Two small open tanks, one at each end of a separation capillary, hold 2 ml of dilute acid or base. They stand on a quartz plate. 400 a year, one design for both ends.

Datum: the point on the plate under the capillary where the slit foil ends; "out" is along the capillary, away from the foil.
- The capillary, 0.36 across, runs 0.4 above the plate, in through one wall and out through the other. Between 2.2 and 7.8 out it is replaced by a 0.6 mm dialysis fibre, which must lie in the liquid.
- A platinum wire hangs 7.5 out and 8 behind the capillary, its tip 3 above the plate. It must dip at least 5.
- A foam lid, 6 thick, covers from 1.5 before the datum to 16.5 out, and from 22 behind to 7 in front. Its free face is 14 up; it should be squeezed by 25 to 40%.
- A pin's near side lies 16.5 out.
- Filled by pipette, with the level visible.

The plate can serve as the floor, so the tank is only a frame, glued down. That makes it a simple milled part and lets the capillary be laid first and the tank set over it.

I choose polysulfone: it is clear, so the level shows, and it stands dilute acid and base. The frame is 22.5 x 16 mm with 1.5 walls. It fits between foil and pin with 0.5 to spare and encloses both fibre and wire. Inside corners of 3.2 radius suit a 6 mm cutter and rinse out easily.

The height is 15.8, which squeezes the foam by 1.8 mm, or 30%. The inside area is about 245 mm², so 2 ml stand 8.2 deep and the wire dips 5.2. The brim is at 3.9 ml.

A 90 degree notch, 0.7 high, crosses both long walls at the bottom. It clears the capillary closely, and glue fills the rest. The frame is the same from either end, so one part serves both.

The part in OpenSCAD (millimetres):

```openscad
// Tank. The plate is its floor; glue fills the notches round the capillaries.
// The origin is the middle of the underside, and behind is -x. The brief's datum
// lies at x = 5.25, y = -8 with out along +y; at the capillary's other end, at y = 8 with out along -y.

$fn = 96;

TANK_L = 22.5;
TANK_W = 16;
TANK_H = 15.8;
TANK_WALL = 1.5;
TANK_X = -5.25;
TANK_NOTCH = 0.7;

eps = 0.01;

module rounded_rectangle(length, width, radius) {
    offset(r = radius)
        square([length - 2 * radius, width - 2 * radius], center = true);
}

// 90 degree groove in the underside, centred along y
module vee(deep, length) {
    rotate([90, 0, 0])
        linear_extrude(height = length + 2 * eps, center = true)
            polygon([[-deep - eps, -eps], [deep + eps, -eps], [0, deep]]);
}

module tank() {
    difference() {
        linear_extrude(height = TANK_H)
            difference() {
                rounded_rectangle(TANK_L, TANK_W, 3.2 + TANK_WALL);
                rounded_rectangle(TANK_L - 2 * TANK_WALL, TANK_W - 2 * TANK_WALL, 3.2);
            }
        translate([-TANK_X, 0, 0])
            vee(TANK_NOTCH, TANK_W);
    }
}

tank();
```
